The evaporator of a −80 °C freezer is a long copper tube, 9.52 mm outside with a 0.7 mm wall, that lies against a steel chamber wall under foil tape and is later buried in foam. It comes in several lengths, and this part joins two ends in line by torch brazing, six times there and once where the tube goes on below the cabinet, or 21,000 times a year. The joint must hold ethane at up to 24 bar, stay tight from −90 °C to room temperature without ever being reached again, and not lift the tube off the wall.

A sleeve over the tubes would hold them off the wall, so the joint goes inside. Each end is a spigot of 8.02 mm in a bore of 8.12 mm: 0.05 mm all round, a good capillary gap for brazing. The spigots are 10 mm long.

Between them a 2 mm collar, as thick as the tube, stops both ends, so neither tube can creep over the other's half.

Copper shrinks with the tubes and brazes to them without flux. The piece is turned from 10 mm bar and drilled 6.8 mm. That leaves a 0.61 mm wall, stressed to 13 MPa at 24 bar (2.4 × 3.4 / 0.61). The price is flow area: 36 mm² against the tube's 52 mm².

CAD program (build123d, mm):

```python
"""Splice. Both tubes seat on its collar."""

from build123d import *

SUCTION = (9.52, 0.7)
SOCKET = 10
BRAZE_GAP = 0.1
SPLICE_BORE = 6.8
COLLAR = 2
SPIGOT_R, COLLAR_R = (SUCTION[0] - BRAZE_GAP) / 2 - SUCTION[1], SUCTION[0] / 2
SPLICE_HALF = [(COLLAR_R, COLLAR / 2), (SPIGOT_R, COLLAR / 2), (SPIGOT_R, COLLAR / 2 + SOCKET - 0.3), (SPIGOT_R - 0.3, COLLAR / 2 + SOCKET)]
profile = [(r, -z) for r, z in SPLICE_HALF[::-1]] + SPLICE_HALF
bore = SPLICE_BORE

with BuildPart() as piece:
    with BuildSketch(Plane.XZ):
        Polygon((bore / 2, profile[0][1]), *profile, (bore / 2, profile[-1][1]), align=None)
    revolve(axis=Axis.Z)

result = piece.part
```
